Housing of a robot's large joints, 1,800 a year. z is the joint's axis toward the cap, x the port's axis; they cross at zero.
- Reducer: Ø110, front face at z = −41, held by twelve M4 from below on Ø102 (15°, then every 30°); Ø4 dowel at 180°.
- Output: hub Ø91 up to −49.5, seal 106 × 112 × 4 at −56 to −52, turning sleeve below −60.5.
- Motor unit, Ø109.4, enters from the cap side.
- Cap: rim sloped 14°, rising toward the port, crossing the axis at 47.5; skirt bore Ø118.2.
- Port: the neighbouring link has a Ø104 bore from x = 70.5 to 81.5. It comes with sixteen radial M4 at 75.7 every 22.5°, or eight axial M4 on Ø97, 13° either side of each quarter. Ø4 dowel at radius 48, 33.75° (from +z toward −y). An O-ring 103.5 × 1.5 lies round the spigot's root, squeezed by a chamfer at the mouth of the link's bore. A Ø6 cable leaves here.
- Zero mark: an M2.5 × 4 cap screw on the port's cap side, at x = 66, y = 0, its head seated at z = 56.8.
- Load: 200 N·m, twisting or bending. Splashes.

The port needs a wide room for the cable behind a narrower mouth: Ø108 behind Ø88. A die's core couldn't be drawn from that, so the T is sand cast in A356 round a sand core, then bored and milled.

A lip 6 mm thick with an Ø93 bore carries the reducer. The screws bear on it from below, and the output hub ends 2.5 mm short of it. Above it the bore is Ø110 for 4.5 mm, to centre the reducer, and then Ø110.4, so that the motor unit drops in freely.

The cap's skirt limits the barrel, which becomes Ø117 with 3.3 mm of wall. The seal needs Ø112, so a bead of Ø119 thickens the open end; just above it 2.5 mm remain, the barrel's thinnest place.

The port's spigot gets both sets of threads. The axial ones miss the radial ones by angle, and one housing then serves every position, with one pattern and one spare.

CAD program (build123d, mm):

```python
"""Large housing."""

import functools
import math
from build123d import *

UPPER_ARM_OFFSET = 140.5  # from the base axis, sideways
WRIST_OFFSET = 102.5  # from each wrist axis to the next
PITCH = {2: 0.4, 2.5: 0.45, 3: 0.5, 4: 0.7, 6: 1, 8: 1.25}
CLEARANCE = {2: 2.4, 3: 3.4, 4: 4.5, 8: 9}
SPIGOT_PLAY = 0.01  # so little that the radial screws close it with a small part of their preload
GLUE_GAP = 0.06
TUBE_GLUE_GAP = 0.02  # of a cable tube in its bearing
BEARING_GRIP = 0.01  # a seat is this much larger than its inner ring
OUTER_RING_GRIP = 0.02  # a seat is this much smaller than the outer ring pressed into it
END_PLAY = 0.1  # of the bearing that locates a motor shaft
CLOCK_PLAY = 0.2  # of a cartridge's dowel, which only clocks what the pilots centre
EDGE = 0.5  # lead-in chamfer
SEAM = 0.2  # between a sleeve and the shoulder that it covers
DRILL_POINT = 118
RIM_SLANT = 14  # of every cap, rising toward the port
BOARD_THICKNESS = 1.6
PLATE_THICKNESS = 4.76
MARK_SCREW, MARK_SCREW_LENGTH, MARK_SPOT_D, MARK_SPOT_DEPTH = 2.5, 4, 5.5, 1.2  # zero mark on the port
ENCODER_HUB = 5.2
DIAPHRAGM, DIAPHRAGM_ROOM = 0.4, 0.9  # of a flexspline, and the gap in which it flexes
BEND_RATIO = 3.1  # of a cable's bend radius to its diameter


def around(count, start=0):
    return [start + 360 * k / count for k in range(count)]


def tan(degrees):
    return math.tan(math.radians(degrees))


class Joint:
    """The sizes of a joint module, large then small. Its z runs along the axis toward the cap, from the axis of the port, which points along x."""

    def __init__(self, name):
        def pick(large, small):
            return large if name == "Large" else small

        self.name = name
        self.ratio, self.rated, self.peak, self.speed = pick((121, 130, 200, 150), (101, 13.5, 34, 180))
        self.screw = pick(4, 3)  # carries the joint's load
        self.light_screw = pick(3, 2)  # holds the motor and brake together
        self.dowel = pick(4, 3)

        # Housing
        self.barrel_d = pick(117, 75.6)
        self.waist_d = pick(119, 74.4)  # a bead on the large one, a step down on the small one
        self.port_d = pick(116, 74)
        self.housing_end = pick(-60, -43)
        self.rim = pick(47.5, 29.6)  # where the slanted rim crosses the axis
        self.shoulder = pick(70.3, 49.8)
        self.mark_x = pick(66, 46)
        self.port_wall = pick(4, 3.2)
        self.port_ring = pick(62.5, 42)  # inner face of the port's end ring
        self.port_bore_end = pick(61.5, 39)
        self.port_floor = pick(-36, -25)
        self.bore_d = pick(110.4, 70.4)
        self.lip_d = pick(93, 56)
        self.lip = pick(-47, -33)  # the face that the reducer screws bear on

        # Spigot of every port, and the output flange that fits over it
        self.spigot_d, self.spigot_bore = pick((104, 88), (64, 51))
        self.spigot_end = pick(81.5, 60.5)
        self.spigot_length = self.spigot_end - self.shoulder
        self.seam_ring_d = self.spigot_d - 0.5
        self.spigot_dowel_r, self.spigot_dowel_angle = pick((48, 33.75), (29, 22.5))
        self.spigot_dowel_length, self.spigot_dowel_depth = pick((10, 6), (8, 5))
        self.flange_face = self.spigot_end - pick(UPPER_ARM_OFFSET, WRIST_OFFSET)
        self.sleeve_d = pick(114.4, 71.6)
        self.sleeve_end = self.flange_face - self.spigot_length + SEAM
        self.sleeve_top = self.housing_end - 0.5
        self.output_seal = pick((106, 112, 4), (66, 71, 3))  # sits in the housing, and its lip runs on the flange: bore, outside, width
        self.flange_d = self.output_seal[1] - 0.8
        self.flange_rim = pick(-52, -37)
        self.flange_step = self.flange_rim - self.output_seal[2] - 0.4
        self.flange_dowel_depth = self.spigot_dowel_length - self.spigot_dowel_depth + 0.5
        self.hub_d, self.hub_top = pick((91, -49.5), (53.5, -34))
        self.radial_angles = pick(around(16), [a + 6 * (a == 180) for a in around(8)])  # one is offset, so that the forearm tube fits one way only
        self.radial_from_shoulder = pick(5.4, 4.7)
        self.radial_z = self.sleeve_end - SEAM + self.radial_from_shoulder
        self.radial_length = pick(12, 10)  # tightened to 3 or 1.8 kN, they clamp sleeve to spigot, and friction carries the peak torque
        self.band_d, self.band_width = pick((118, 9.6), (74.6, 9.1))

        # Strain wave reducer of the hat type with its crossed roller bearing, size 25 or 14
        self.reducer_d, self.race_d, self.spline_d = pick((110, 89, 85), (70, 54, 50))
        self.flex_bore, self.flex_d = pick((61.3, 62.3), (35.4, 36.1))
        self.spline_face, self.spline_back = pick((-52, -42), (-36, -30))
        self.ring_face, self.ring_back, self.brim_back = pick((-41, -19.5, -16.5), (-29, -15.5, -13))
        self.brim_bore = pick(90, 56)
        self.pilot_face = self.ring_back + DIAPHRAGM + DIAPHRAGM_ROOM
        self.spline_ring_d, self.brim_ring_d, self.face_cord = pick((66, 92, 1.5), (37.5, 57.5, 0.8))  # O-rings in the reducer's two faces
        self.fixing_circle, self.fixing_angles, self.fixing_length = pick((102, around(12, 15), 40), (64, around(8, 22.5), 25))
        self.output_circle, self.output_angles, self.output_length = pick((77, around(16), 25), (44, around(8), 16))
        self.clock_angle, self.clock_length = 180, pick(40, 24)  # one dowel through carrier, reducer and housing
        self.cam_circle, self.cam_angles, self.cam_length, self.cam_web = pick((29.5, around(4, 45), 10, 4), (21.5, around(4, 45), 10, 5))
        self.cam_hub_d, self.cam_hub = pick(40, 28), 3
        self.well_d, self.well_floor = 26.5, self.spline_face - pick(0, 1.5)  # the small cam is too slim to be counterbored, so its screw heads run in a well in the flange

        # Frameless motor, its carrier and its shaft
        self.stator_d, self.stator_bore, self.rotor_d, self.rotor_bore = pick((80, 50, 49, 37), (50, 33, 32.3, 26.5))
        self.stack_start, self.stack_end, self.winding = pick((-5, 15, 4.5), (-4, 6, 4))
        self.slots, self.poles = pick((18, 16), (12, 10))
        self.key_angle, self.key_depth, self.key_length = 180, pick(1, 0.8), pick(6, 4)  # a set screw keys the stator, and backs up its bond
        self.key_z = (self.stack_start + self.stack_end) / 2
        self.winding_d = pick(76, 47.6)
        self.carrier_d, self.carrier_flange, self.carrier_floor, self.carrier_end = pick((92, -7, -11, 23), (58, -7.5, -9, 13))
        self.bearing = pick((35, 47, 7), (25, 32, 4))  # 6807, 6705: bore, outside, width
        self.bearing_lip_d = pick(43.5, 30)
        self.seal = pick((40, 50, 5), (28, 35, 4))  # behind the front bearing, on the shaft's collar
        self.seal_z = self.carrier_floor - self.seal[2]
        self.bearing_seat_d = self.bearing[0] + BEARING_GRIP  # the bearings have C3 clearance, for this fit and the warm shaft
        self.front_bearing = self.spline_back + self.cam_hub  # next to the cam, which it centres; it floats under the wave washer
        self.front_shoulder = self.front_bearing + self.bearing[2]
        self.snout_d, self.snout_end = pick(54, 34.4), self.front_bearing - 0.5
        self.washer_strip, self.washer_free, self.washer_room = pick(((2.5, 0.5), 3.1, 1.8), ((1.5, 0.35), 2.3, 1.5))  # presses with 115 or 46 N
        self.shaft_bore, self.shoulder_d = pick((22, 38), (16, 27))
        self.collar_start = self.front_shoulder + 2
        self.tube_seal = pick((20, 24, 3), (15, 18, 2.4))  # lies in the shaft's nose behind the cam, and its lip runs on the cable tube
        self.brake_seat_d, self.brake_flat, self.encoder_seat_d = pick((30, 1, 28), (22, 0.7, 20))
        self.clip_root_d, self.clip_groove, self.clip_d = pick((28.6, 1.3, 33.4), (21, 0.9, 24.6))  # retains the brake's hub and the rear bearing

        # End plate, brake, encoders and board, one above the other
        self.plate_d, self.plate_top = pick((106, 28), (67, 17))
        self.brake_hub = self.plate_top - END_PLAY
        self.rear_bearing = self.brake_hub - self.bearing[2]  # takes the wave generator's thrust both ways, between the plate's lip and the brake
        self.seat_end = self.brake_hub - 0.2
        self.plate_flat = self.carrier_d / 2 - 1  # lets the trunk cable pass
        self.plate_circle, self.plate_angles, self.plate_screw_length = pick((86, around(6, 30), 10), (54, around(6, 30), 8))
        self.plate_dowel_angle, self.plate_dowel_length = 240, pick(10, 8)
        self.plate_dowel_room = pick(4, 3)  # a blind hole in the end plate, which shuts the dowel in
        self.motor_lead_r, self.motor_lead_d, self.lead_slot = pick((35.8, 4.5, 7), (23.2, 2.8, 5))
        self.brake_d, self.brake_top, self.brake_disc_d = pick((66, 44, 52), (43, 28, 33))
        self.brake_circle, self.brake_angles, self.brake_screw_length = pick((58, around(3), 20), (38, around(3), 12))
        self.brake_hub_d, self.brake_hub_top = pick((38, 35), (28, 23))
        self.brake_lead, self.lever_angle, self.lever_width = pick((160, 180, 6), (235, 150, 4))
        self.shaft_end = self.brake_top + ENCODER_HUB
        self.encoder_d = pick(50, 33)
        self.pillar_r, self.pillar_angles = pick((48, around(4, 45)), (30.5, around(3, 60)))
        self.ear_angles = self.pillar_angles[:: pick(2, 1)]
        self.pillar, self.spacer, self.post = pick(((25, 5, 8), (8, 10, 6), (14, 6, 10)), ((17, 4, 8), (7, 10, 5), (8, 5, 7)))  # body, stud, tapped depth
        self.arm_width = pick(10, 8)
        self.pin_length, pin_turn = pick((35, 11), (26, 14))  # two dowels set the encoder plate to the end plate
        self.pin_angles = [self.pillar_angles[0] + pin_turn, self.pillar_angles[-1] - pin_turn]
        self.peg_circle, self.peg_angles = self.encoder_d - 6, around(2, 90)
        self.spider = self.plate_top + self.pillar[0]
        self.spider_top = self.spider + PLATE_THICKNESS
        self.board = self.spider_top + self.spacer[0]
        self.board_top = self.board + BOARD_THICKNESS
        self.post_top = self.board_top + self.post[0]
        self.board_d, self.board_bore = pick((106, 26), (69, 18))
        self.tube_bore, self.tube_foot_d, self.tube_collar_d = pick((18, 21, 22.225), (13, 15, 15.875))  # the trunk cable's plug passes through
        self.tube_bearing = pick((20, 27, 4), (15, 21, 4))  # 6704, 6702: pressed into the encoder plate, and bonded on the tube
        self.tube_d, self.tube_bearing_seat_d = self.tube_bearing[0] - TUBE_GLUE_GAP, self.tube_bearing[1] - OUTER_RING_GRIP
        self.tube_bearing_z = self.spider_top - self.tube_bearing[2]
        self.tube_end = self.spider_top + ENCODER_HUB
        self.trunk_plug = pick((15.65, 7.4, 17), (12.65, 7.4, 17))  # Molex Micro-Fit+, 8 or 6 poles
        self.trunk_pegs, self.trunk_peg_pitch = pick((2, 4.7), (1, 0))
        self.trunk_d = pick(6, 4.5)
        self.trunk_bend = BEND_RATIO * self.trunk_d
        self.bend_depth = self.trunk_bend - self.trunk_plug[1] / 2  # of the bend's centre, under the board's top
        self.trunk_run, self.tie_tilt = pick((10, 0), (3, 26))  # straight from the bend to the plug; the small tie sits so far round the bend
        self.tie_x = self.trunk_bend - self.bend_depth * tan(self.tie_tilt)
        self.plug_x = self.trunk_bend + self.trunk_run
        self.tube_offset, self.tube_lead = pick((0, 294), (3.25, 320.5))  # how far the tube's trunk rises behind the axis, and its heading on the board
        self.riser_r, self.riser_angle, self.port_lead = pick((50.5, -13, 137), (32.2, -17, 132))  # where the port's trunk rises, and its heading
        self.notch_width, self.notch_end = pick((8, 14.2), (5.5, 8.5))
        self.edge_plug_r, self.thermistor_plug_r = pick((45, 49), (27.5, 29.8))
        self.encoder_lead_turn = pick(0, -19)  # the output encoder's lead leaves so far beside its socket, to have room for its loop

        # Cap
        self.cap_top = pick(86, 61)
        self.cap_d, self.cap_lip_d = pick((116, 121.4), (75.2, 80.8))  # below the top edge, and at the lip
        self.cap_edge = pick(7, 4)
        self.cap_wall = pick(2.7, 2.1)
        self.button_length = pick(10, 8)
        self.cap_lip_height, self.cap_overlap = pick((6.5, 3), (6, 3))
        self.recess_d, self.recess_depth = pick((11, 2.2), (7.5, 3.5))


LARGE = Joint("Large")
PORT_BLEND = 3  # where a port runs into its barrel
BEAD_WIDTH = 4.5  # at the output end of a large housing
ARCH_RADIUS, ARCH_TOP = 45, -22  # the line along which a small housing steps down
CAST_FILLET = 2.5
COLLAR_CIRCLE = 97
COLLAR_ANGLES = [a + side * 13 for a in around(4) for side in (-1, 1)]
COLLAR_FLOOR, COLLAR_SCREW_LENGTH = 3.5, 12
COLLAR_THREAD_DEPTH = COLLAR_SCREW_LENGTH - COLLAR_FLOOR + 1.5


def circle_of(d, angles, z, down=False):
    """Places on a pitch circle; their z points up, or down."""
    return [Rot(0, 0, a) * Pos(d / 2, 0, z) * Rot(180 * down, 0, 0) for a in angles]


def radially(r, angles, z):
    """Places on a cylinder; their z points outward."""
    return [Rot(0, 0, a) * Pos(r, 0, z) * Rot(0, 90, 0) for a in angles]


def stepped(start, *steps, bore=False, edge=EDGE):
    """The (r, z) outline of a stepped shaft or bore; each step is (diameter, z at which it ends). Outer corners are chamfered."""
    out, points = -1 if bore else 1, []
    for k, (d, end) in enumerate(steps):
        r, ends = d / 2, []
        for other in (k - 1, k + 1):
            rise = out * (d - steps[other][0]) / 2 if 0 <= other < len(steps) else math.inf
            ends.append(max(0, min(edge, rise if rise < 0.35 else round(rise / 3, 1))))
        points += [(r - out * ends[0], start), (r, start + ends[0]), (r, end - ends[1]), (r - out * ends[1], end)]
        start = end
    return list(dict.fromkeys((round(r, 4), round(z, 4)) for r, z in points))


def half_section(outside, inside=()):
    """The sketch that is revolved about z; without an inside it reaches the axis."""
    inside = list(inside) or [(0, outside[0][1]), (0, outside[-1][1])]
    with BuildSketch(Plane.XZ) as section:
        with BuildLine():
            Polyline(*dict.fromkeys([*outside, *inside[::-1]]), close=True)
        make_face()
    return section.sketch


def drill_depth(thread, depth):
    return depth + 3 * PITCH[thread]


@functools.cache
def blind_hole(d, depth, pilot_d=None, pilot_depth=None):
    """A hole from z = 0 down, with its pilot hole and the drill's point."""
    pilot_d, pilot_depth = pilot_d or d, pilot_depth or depth
    tip = pilot_depth + pilot_d / 2 / tan(DRILL_POINT / 2)
    with BuildPart() as hole:
        revolve(half_section([(0, -tip), (pilot_d / 2, -pilot_depth), (pilot_d / 2, -depth), (d / 2, -depth), (d / 2, 1)]), Axis.Z)
    return hole.part


def tapped_hole(thread, depth):
    return blind_hole(thread, depth, thread - PITCH[thread], drill_depth(thread, depth))


def reamed_hole(d, depth):
    return blind_hole(d, depth, d - 0.2, depth + 1)


def slanted(j, above=0):
    """The plane of a housing's rim, or one above it."""
    return Plane((0, 0, j.rim + above), x_dir=(1, 0, tan(RIM_SLANT)), z_dir=(-tan(RIM_SLANT), 0, 1))


ON_TOP = (Align.CENTER, Align.CENTER, Align.MIN)
BELOW = (Align.CENTER, Align.CENTER, Align.MAX)


def spigot_radial_z(j, length=None):
    return j.radial_from_shoulder - (length or j.spigot_length)


def spigot_outline(j, length=None):
    r = (j.spigot_d - (GLUE_GAP if length else SPIGOT_PLAY)) / 2
    return [(r, -(length or j.spigot_length)), (r, -EDGE), (r - EDGE, 0)]


@functools.cache
def spigot(j, length=None):
    """From the shoulder to the end face at z = 0. One that is bonded in, not used here, has a length of its own, and no dowel."""
    outside = spigot_outline(j, length)
    with BuildPart() as ring:
        revolve(half_section(outside, [(j.spigot_bore / 2, outside[0][1]), (j.spigot_bore / 2, 0)]), Axis.Z)
        with Locations(*radially(j.spigot_d / 2, j.radial_angles, spigot_radial_z(j, length))):
            Hole(j.screw / 2, (j.spigot_d - j.spigot_bore) / 2 + 1)
        if not length:
            with Locations(*circle_of(2 * j.spigot_dowel_r, [j.spigot_dowel_angle], 0)):
                add(reamed_hole(j.dowel, j.spigot_dowel_depth), mode=Mode.SUBTRACT)
    return ring.part


def port_face(j):
    """The end face of a housing's spigot; its x points toward the cap."""
    return Plane((j.spigot_end, 0, 0), x_dir=(0, 0, 1), z_dir=(1, 0, 0))


def housing_skin(j, start, top, shoulder):
    """The outside of a T housing: the barrel from start to top, and the port out to its shoulder."""
    r, waist = j.barrel_d / 2, j.waist_d / 2
    with BuildPart() as skin:
        Cylinder(r, 2 * top, rotation=(0, 0, 180))
        with BuildSketch(Plane.YZ):
            Circle(j.port_d / 2)
        extrude(amount=shoulder)
        fillet(skin.edges().filter_by(GeomType.BSPLINE), PORT_BLEND)
        split(bisect_by=Plane.XY.offset(start))
        if j is LARGE:
            bead = j.housing_end + BEAD_WIDTH
            revolve(half_section([(waist, start), (waist, bead - 1.5), (r - 1, bead + 1.5)]), Axis.Z)
        else:
            with BuildPart(mode=Mode.SUBTRACT):
                with Locations((0, 0, ARCH_TOP - ARCH_RADIUS)):
                    Cylinder(ARCH_RADIUS, 2 * j.barrel_d, rotation=(90, 0, 0))
                Cylinder(waist, 2 * top + 2 * ARCH_RADIUS, rotation=(0, 0, 180), mode=Mode.SUBTRACT)
    return skin.part


def port_room(j):
    """The cored room behind a port's end ring"""
    with BuildPart() as room:
        with BuildSketch(Plane.YZ.offset(j.port_wall * 2)):
            Circle(j.port_d / 2 - j.port_wall)
        extrude(amount=j.port_ring - j.port_wall * 2)
        split(bisect_by=Plane.XY.offset(j.port_floor))
        fillet([e for e in room.edges() if e.center().X > j.port_wall * 3], CAST_FILLET)
    return room.part


def housing_bore(j):
    """Seal seat, room for the screw heads, lip, reducer seat and the clear bore above it"""
    return stepped(j.housing_end, (j.output_seal[1], j.flange_rim), (j.reducer_d, j.lip), (j.lip_d, j.ring_face), (j.reducer_d, j.port_floor - 0.5), (j.bore_d, j.cap_top), bore=True)


def mark_hole():
    """Spot face and thread of a zero mark."""
    with BuildPart() as hole:
        Cylinder(MARK_SPOT_D / 2, MARK_SPOT_DEPTH + 1, align=ON_TOP)
        add(tapped_hole(MARK_SCREW, MARK_SCREW_LENGTH + 1))
    return hole.part


def mark_seat(j):
    return Pos(j.mark_x, 0, j.port_d / 2 - MARK_SPOT_DEPTH)


j = LARGE

with BuildPart() as part:
    add(housing_skin(j, j.housing_end, j.cap_top, j.shoulder))
    split(bisect_by=slanted(j), keep=Keep.BOTTOM)
    add(port_room(j), mode=Mode.SUBTRACT)
    revolve(half_section(housing_bore(j)), Axis.Z, mode=Mode.SUBTRACT)
    with BuildSketch(Plane.YZ.offset(j.port_bore_end)):
        Circle(j.spigot_bore / 2)
    extrude(amount=j.shoulder - j.port_bore_end, mode=Mode.SUBTRACT)
    with Locations(port_face(j).location):
        add(spigot(j))
    with Locations(*circle_of(j.fixing_circle, j.fixing_angles, j.ring_face)):
        Cylinder(CLEARANCE[j.screw] / 2, j.ring_face - j.lip, align=BELOW, mode=Mode.SUBTRACT)
    with Locations(*circle_of(j.fixing_circle, [j.clock_angle], j.ring_face)):
        Cylinder((j.dowel + CLOCK_PLAY) / 2, j.ring_face - j.lip, align=BELOW, mode=Mode.SUBTRACT)
    if j is LARGE:  # for a link with axial screws
        with Locations(*[port_face(j).location * at for at in circle_of(COLLAR_CIRCLE, COLLAR_ANGLES, 0)]):
            add(tapped_hole(j.screw, COLLAR_THREAD_DEPTH), mode=Mode.SUBTRACT)
    with Locations(mark_seat(j)):
        add(mark_hole(), mode=Mode.SUBTRACT)

result = part.part
```
